Freight on a driverless carrier rests on this board, at the rear of the vehicle. Datum: centre of a cross beam at the board's front, x to the rear, y = 0 on the centre line, in mm.

- It must take 150 kg anywhere, and freight of 900 x 450.
- The beam, 30 wide, takes M6 screws at y = 0 and ±170.
- A metal cover supports the board from x = 603 to 963, over 530 of width. Four screw heads, 10.5 across and 3.3 high, stand up from it at x = 622 and 946, y = ±240.
- Two brackets take M8 screws at x = 993, y = ±195.
- All supports are level.
- A mast's face stands at x = -15. The rear tyres end at x = 1042; the board must not reach further.
- A radio antenna, 7 thick, stands up at x = 756, y = -274.
- Two a year, for dry weather.

The worst place for the load is the gap between beam and cover, 588 mm long. With 1,500 N in its middle, a plywood board of 520 x 18 mm bends at 220,500 / (520 x 18² / 6) = 8 MPa, which plywood bears well. Wood also spares the freight and is easily replaced or drilled by the user.

The board is 1,048 mm long. It starts 3 mm behind the mast's face and ends 6 mm short of the tyres' rearmost point. At 520 mm wide it passes the antenna by about 10 mm.

Four recesses in the underside, 16 mm across and 5 mm deep, swallow the cover's screw heads, so the board lies flat. At the rear, 20 mm counterbores sink the M8 heads below the surface where freight slides on. The three M6 heads at the front stay proud, next to the mast. One router cuts it all, and the wood is then sealed.

CAD program (FreeCAD, mm):

```python
"""Load board. x = 0 lies 170 mm ahead of the beam's centre, y = 0 on the centre line; z = 0 is the underside."""

import FreeCAD as App
import Part
from FreeCAD import Vector

CLEAR = {3: 3.4, 4: 4.5, 5: 5.5, 6: 6.6, 8: 9, 10: 11, 12: 13.5}
SIDES = (-1, 1)
LUG_HOLE = 30
NOSE_LUG_Y = 195
NOSE_X = 1133
TOP_BAR_X, COVER_SCREW_Y, NOSE_SCREW_X = 792, 240, 1116
PROFILE = 30
MAST_X = 10
MAST_HALF_X = 130
BOARD_FROM, BOARD_TO, BOARD_W, BOARD_T = 158, 1206, 520, 18
BOARD_BEAM_X, BOARD_SCREW_Y = MAST_X + MAST_HALF_X + PROFILE, (-170, 0, 170)


def bore(shape, d, start, end, points):
    """Cylinders on the points, between two heights, cut from the shape."""
    return shape.cut([Part.makeCylinder(d / 2, end - start, Vector(x, y, start)) for x, y in points])


board = Part.makeBox(BOARD_TO - BOARD_FROM, BOARD_W, BOARD_T, Vector(BOARD_FROM, -BOARD_W / 2, 0))
corners = [e for e in board.Edges if e.BoundBox.ZLength > BOARD_T / 2]
board = board.makeFillet(2, corners)
board = bore(board, CLEAR[6], 0, BOARD_T, [(BOARD_BEAM_X, y) for y in BOARD_SCREW_Y])
board = bore(board, CLEAR[8], 0, BOARD_T, [(NOSE_X + LUG_HOLE, s * NOSE_LUG_Y) for s in SIDES])
board = bore(board, 20, BOARD_T - 5, BOARD_T, [(NOSE_X + LUG_HOLE, s * NOSE_LUG_Y) for s in SIDES])
board = bore(board, 16, 0, 5, [(x, s * COVER_SCREW_Y) for x in (TOP_BAR_X, NOSE_SCREW_X) for s in SIDES])  # over the cover's screws

result = board
Part.show(result)
```
